A toy robot's helmet has a round window on its right side that should look like blue glass and sparkle a little. It is purely decorative, but a child of three must not be able to pry it out or turn it. Yearly need: 100,000.

The helmet's front and rear halves meet on a plane through the window's axis. Depths are from the helmet's outer face at the hole.
- Hole: 28.2 mm across, in a wall 1.8 mm thick.
- A ledge inside the hole, 3.4 mm deep, reaches in to 26 mm diameter.
- Front half: solid all round the hole down to the ledge. The window goes into this half first, from the side.
- Rear half: closes over it afterwards. Behind its wall there is a groove from 1.8 to 3.3 mm deep, out to 30.8 mm diameter.
- The outside should be smooth and easy to wipe.

Because one helmet half is solid round the hole and the other has a groove, the window can carry a flange on one side only. I give it 179° of flange, 1.2 mm thick and 30.2 mm across. It enters the front half from the side, and the rear half then traps it with 1 mm of overlap. The flange's ends butt against the front half, so the window can't turn. No glue or screw is needed.

The rest is a domed cup in translucent blue ABS, 28 mm across with a 1.5 mm wall, injection-moulded. Its skirt reaches down to the ledge, which takes a push from outside. The dome stands 4.7 mm proud at its centre.

For the sparkle, the inside of the dome carries a grid of dots, about 1.2 mm across and 0.4 mm high at 2.4 mm pitch. There they break up the light and leave the outside smooth.

The part in FreeCAD (millimetres):

```python
"""Right ear. A domed cup about x. It goes into the front half from the side; the rear half closes over its half flange.

+x points out of the helmet and +y to its rear half. x = 0 lies 0.3 mm outside the helmet's outer face at the hole, so a depth there is -x - 0.3.
"""

import FreeCAD as App
import Part
from FreeCAD import Vector
from math import asin, hypot, radians, sqrt, tan

THIN = 1.5  # the wall of small pieces
EAR_R, EAR_RISE, EAR_RIM, EAR_BACK, EAR_FLANGE_R, EAR_FLANGE_T = 14, 4.4, 1.3, -3.5, 15.1, 1.2
EAR_DOT_D, EAR_DOT_H, EAR_DOT_PITCH = 1.6, 0.4, 2.4  # a grid of dots inside the dome


def rod(d, start, way, length, draft):
    """A round bar, d across at its start, that widens by the draft."""
    return Part.makeCone(d / 2, d / 2 + length * tan(radians(draft)), length, start, way)


def dome_arc(top, end):
    """An arc that leaves the x axis squarely at x = top and runs to end."""
    drop = top - end.x
    radius = (drop**2 + end.y**2) / (2 * drop)
    circle = Part.Circle(Vector(top - radius, 0, 0), Vector(0, 0, 1), radius)
    return Part.Arc(circle, 0, asin(end.y / radius)).toShape()


X_AXIS = Vector(1, 0, 0)
inner, outer, flange_arc = EAR_BACK, EAR_BACK + EAR_FLANGE_T, 179
rim, corner = Vector(EAR_RIM, EAR_R - 0.05, 0), Vector(EAR_RIM - 1, EAR_R - THIN - 0.1, 0)

dome = dome_arc(EAR_RISE - THIN, corner)
side = Part.makePolygon([rim, Vector(inner, EAR_R, 0), Vector(inner, EAR_R - THIN, 0), corner])
middle = Part.makeLine(Vector(EAR_RISE - THIN, 0, 0), Vector(EAR_RISE, 0, 0))
profile = Part.Wire([dome_arc(EAR_RISE, rim)] + side.Edges + [dome, middle])
cup = Part.Face(profile).revolve(Vector(0, 0, 0), X_AXIS, 360)

dots = []
for i in range(10):
    for j in range(10):
        y, z = (i - 4.5) * EAR_DOT_PITCH, (j - 4.5) * EAR_DOT_PITCH
        if hypot(y, z) < EAR_R - THIN - EAR_DOT_D:
            x = dome.Curve.Center.x + sqrt(dome.Curve.Radius**2 - y**2 - z**2)
            dots.append(rod(EAR_DOT_D, Vector(x + EAR_DOT_H, y, z), Vector(-1, 0, 0), 2 * EAR_DOT_H, -25))

section = Part.Face(Part.makePolygon([
    Vector(inner, EAR_R - 1, 0),
    Vector(outer, EAR_R - 1, 0),
    Vector(outer, EAR_FLANGE_R, 0),
    Vector(inner, EAR_FLANGE_R, 0),
    Vector(inner, EAR_R - 1, 0),
]))
section.rotate(Vector(0, 0, 0), X_AXIS, -flange_arc / 2)
flange = section.revolve(Vector(0, 0, 0), X_AXIS, flange_arc)

result = cup.multiFuse(dots + [flange]).removeSplitter()
Part.show(result)
```
